- The rim of an electric unicycle's only wheel, driven directly by a motor inside it. Datum: the wheel's mid-plane and axis.
- Tyre: tubeless 100/90-14 on the standard MT 2.50 contour. Bead seats 357.6 mm in diameter with a 5° taper, 63.5 mm between flanges, safety humps.
- Valve: snap-in, for an 11.5 mm hole.
- Magnet ring: 271.9 mm outside, 45 mm wide, centred, bonded in.
- Motor covers: one against each hub face at ±27 mm. A 271.75 mm spigot enters 4 mm; twelve M4 screws on a 282 mm circle reach 8 mm in.
- Loads: 120 N·m drive torque; about 4 kN upward when the suspension reaches its end.
- Rain, grit and kerb knocks.
- 1,500 a year. The shop's lathe cannot swing this diameter.

The motor fills most of the wheel, so only some 15 mm remains between hub and tyre well. Twelve short spokes bridge it. They are 48 mm wide, each pocketed from both sides to a 6 mm web, which saves metal and avoids thick lumps in the casting.

I gravity die-cast it in A356 and treat it to T6. Spokes and pockets have 3° of draft, and the walls round the well and bead seats are at least 4 mm. The inner corners where the spokes meet hub and well, and those in the pockets, have 3 mm radii, because sharp ones invite hot tears and cracks. The pockets end just short of the well, which leaves room for these radii, and their outer ends lean back with its flank. The bore, hub faces, bead seats and humps are then milled, because the lathe is too small.

The hub ring is about 10 mm thick, enough to centre the M4 threads with 3 mm of metal each side. The cover screws sit midway between spokes. So does the valve hole, on the 45° flank of the well, where the valve can be reached from the side. Paint finishes it.

CAD program (CadQuery, mm):

```python
"""Rim."""

from math import radians, tan
import cadquery as cq

BEAD_R, FLANGE_R, WELL_R, RIM_W, RIM_OUTSIDE = 178.8, 192.5, 166, 63.5, 75
SEAT_TAPER, SEAT_W, HUMP_R, HUMP_Z, FLARE_R = 5, 10.5, 178.5, 18, 189
TOE_R, WELL_Z = BEAD_R - SEAT_W * tan(radians(SEAT_TAPER)), HUMP_Z - 0.5 - HUMP_R + WELL_R
HUB_R, HUB_BORE, HUB_W = 146, 272, 54
SPOKES = 12
SPOKE_W = 48
ROOT_R = 3  # inner corners of the casting, against hot tears
COVER_SCREW_R = 141
VALVE_HOLE = 11.5
PITCH = {3: 0.5, 4: 0.7, 5: 0.8, 6: 1, 8: 1.25, 10: 1, 16: 1.5}


def outline(*corners):
    """A polygon sketch; a corner's third number is its radius."""
    points = [c[:2] for c in corners]
    sketch = cq.Sketch().polygon(points + points[:1])
    for x, y, *radius in corners:
        if radius:
            corner = cq.selectors.NearestToPointSelector((x, y, 0))
            sketch = sketch.reset().vertices(corner).fillet(radius[0])
    return sketch.reset()


def tapped(places, d, depth):
    """A blind thread, drilled three pitches deeper."""
    thread = places.circle(d / 2).extrude(-depth)
    drill = places.circle(round(d - PITCH[d], 1) / 2).extrude(-(depth + 3 * PITCH[d]))
    return thread.union(drill)


def turned(*corners):
    """A solid of revolution about z, from its corners (r, z)."""
    return cq.Workplane("XZ").placeSketch(outline(*corners)).revolve(360, (0, 0, 0), (0, 1, 0))


COVER_SCREWS = cq.Workplane("XY", origin=(0, 0, HUB_W / 2)).polarArray(COVER_SCREW_R, 180 / SPOKES, 360, SPOKES)
VALVE = cq.Location((0, 0, 0), (0, 0, 1), 75) * cq.Location(
    ((WELL_R + HUMP_R) / 2, 0, (WELL_Z + HUMP_Z - 0.5) / 2), (0, 1, 0), -45
)  # on the flank of the well


def rim_well():
    """The tyre's side of the rim's section, the MT contour: well, safety humps, tapered bead seats and flared flanges."""
    flange = RIM_W / 2
    seat = [(HUMP_R, HUMP_Z - 0.5), (HUMP_R, HUMP_Z + 0.5), (TOE_R, HUMP_Z + 2), (TOE_R, flange - SEAT_W), (BEAD_R, flange)]
    half = [(WELL_R, WELL_Z, 4), *seat, (FLARE_R, flange, 6), (FLANGE_R + 1, flange + 3.5)]
    return [(r, -z, *round_) for r, z, *round_ in reversed(half)] + half


def rim_casting():
    face, bore = HUB_W / 2, HUB_BORE / 2
    pocket = (
        cq.Workplane("XY", origin=(0, 0, 3))
        .moveTo(155.1, 0)
        .rect(7.8, 8.8)
        .workplane(offset=SPOKE_W / 2 - 3)
        .moveTo(160, 0)
        .rect(20, 11)
        .loft(ruled=True)  # the outer end leans back with the flank of the well
        .edges("not >Z")
        .fillet(ROOT_R)
    )
    spoke = (
        cq.Workplane("XY")
        .polyline([(HUB_R - 2, -14), (BEAD_R, -11), (BEAD_R, 11), (HUB_R - 2, 14)])
        .close()
        .extrude(SPOKE_W / 2, taper=3)
        .faces(">Z")
        .edges("<Y or >Y")
        .fillet(2)  # so that the root radii run round the spoke in one piece
        .cut(pocket)
    )
    spokes = (
        cq.Workplane("XY")
        .polarArray(0, 180 / SPOKES, 360, SPOKES)  # clear of the seams of hub and barrel, until the casting is turned
        .eachpoint(lambda loc: spoke.val().moved(loc))
    )
    hub = turned((bore, 0), (HUB_R + 1, 0), (HUB_R, face), (bore, face))
    barrel = turned(
        (WELL_R - 4.5, 0),
        (FLANGE_R, 0),
        (FLANGE_R, RIM_W / 2 - 2),
        (FLANGE_R - 0.3, RIM_OUTSIDE / 2, 2),
        (186, RIM_OUTSIDE / 2, 4),
        (174.5, 35, 3),
        (173.6, 18.6, 6),
        (WELL_R - 4, 7, 6),
    )
    well = rim_well()
    tops = cq.selectors.BoxSelector((-200, -200, SPOKE_W / 2 - 0.1), (200, 200, SPOKE_W / 2 + 0.1))
    return (
        hub.union(spokes)
        .union(barrel)
        .edges("%CIRCLE")
        .edges(tops)  # where the spokes' tops meet hub and well; the radius follows on down their sides
        .fillet(ROOT_R)
        .mirror("XY", union=True)
        .cut(turned(*well, (200, well[-1][1]), (200, well[0][1])))
        .rotate((0, 0, 0), (0, 0, 1), 180 / SPOKES)
    )


screws = tapped(COVER_SCREWS, 4, 11)
valve = (
    cq.Workplane(cq.Plane(VALVE * cq.Location((0, 0, 8))))
    .circle(VALVE_HOLE / 2)
    .extrude(-12)
)  # for a snap-in valve, ISO 14960

result = rim_casting().cut(screws).cut(screws.mirror("XY")).cut(valve)
```
